A see-through display stand has two upright plates that need a base on the table.

- The plates end in tongues 11 and 4.5 mm thick, face to face, 260 mm wide with square corners. They are milled thin over the last 14.5 mm only. Allow 0.2 mm of play.
- Two M5 x 20 cheese-head screws (head 8.5 x 3.3 mm), 180 mm apart, come from below into the middle of the 11 mm tongue and must enter it by 15 to 17 mm.
- The plates weigh 1.9 kg. Their top edge is 352.5 mm above the tongues' ends.
- A 5 N push at the top, forward or back, must not tip the stand.
- Four stick-on rubber pads, 10 mm across and 3 mm high, go underneath.
- Footprint at most 360 x 180 mm; the base at most 1.5 kg.
- Clear, like the plates. Sheet stock may be 8% thick or thin.
- 200 a year, with no money for moulds.

Tipping sets the depth. At 300 x 160 x 20 mm in acrylic the foot weighs 1.1 kg and the stand 3.0 kg. With pads centred 10 mm in from the edge the lever is 70 mm, and the top is 363 mm up: 29.4 x 70 / 363 = 5.7 N.

I rout it from thick cast sheet and polish it, which needs no mould. The slot is 15.7 mm wide for 15.5 mm of tongues. Its corners keep a 3.5 mm cutter radius, so it is 267 mm long and the square tongues miss the corners. A 0.5 mm chamfer leads them in.

The slot is 12.5 mm deep, leaving a 7.5 mm floor. Counterbores 3.4 mm deep hide the screw heads and leave 4.1 mm under them, so the screws enter the tongue by 15.9 mm. The holes sit 2.25 mm off the slot's middle, under the thicker tongue. If the sheet is 8% thick, the slot grows to 14.1 mm above the same floor, still short of the plates' shoulders.

CAD program (CadQuery, mm):

```python
"""Foot. Underside on z = 0; the tongues of both plates stand in the slot."""

import cadquery as cq

NECK_W = 260
CHAMFER = 1
CLEAR_D, CBORE_D, CBORE_DEPTH = 5.5, 9, 3.4
FOOT_SCREWS = [(-90, 0), (90, 0)]
FOOT_L, FOOT_W, FOOT_T, FOOT_R = 300, 160, 20, 10
SLOT_DEPTH, SLOT_PLAY, SLOT_R, SLOT_CHAMFER = 12.5, 0.2, 3.5, 0.5
BACK_TONGUE, COVER_TONGUE = 11, 4.5  # the necks' ends are milled to size, as cast sheet varies by 8%
SLOT_L, SLOT_W = NECK_W + 2 * SLOT_R, BACK_TONGUE + COVER_TONGUE + SLOT_PLAY
SEAM = (COVER_TONGUE - BACK_TONGUE) / 2  # where the plates meet, from the slot's middle
BACK_MIDDLE = SEAM + BACK_TONGUE / 2

slot = (
    cq.Workplane("XY", origin=(0, 0, FOOT_T - SLOT_DEPTH))
    .box(SLOT_L, SLOT_W, SLOT_DEPTH, centered=(True, True, False))
    .edges("|Z")
    .fillet(SLOT_R)
)

foot = (
    cq.Workplane("XY")
    .box(FOOT_L, FOOT_W, FOOT_T, centered=(True, True, False))
    .edges("|Z")
    .fillet(FOOT_R)
    .faces("|Z")
    .edges()
    .chamfer(CHAMFER)
    .cut(slot)
    .faces(">Z")
    .wires(cq.selectors.LengthNthSelector(0))
    .edges()
    .chamfer(SLOT_CHAMFER)
    .faces("<Z")
    .workplane(origin=(0, BACK_MIDDLE, 0))
    .pushPoints(FOOT_SCREWS)
    .cboreHole(CLEAR_D, CBORE_D, CBORE_DEPTH)
)

result = foot
```
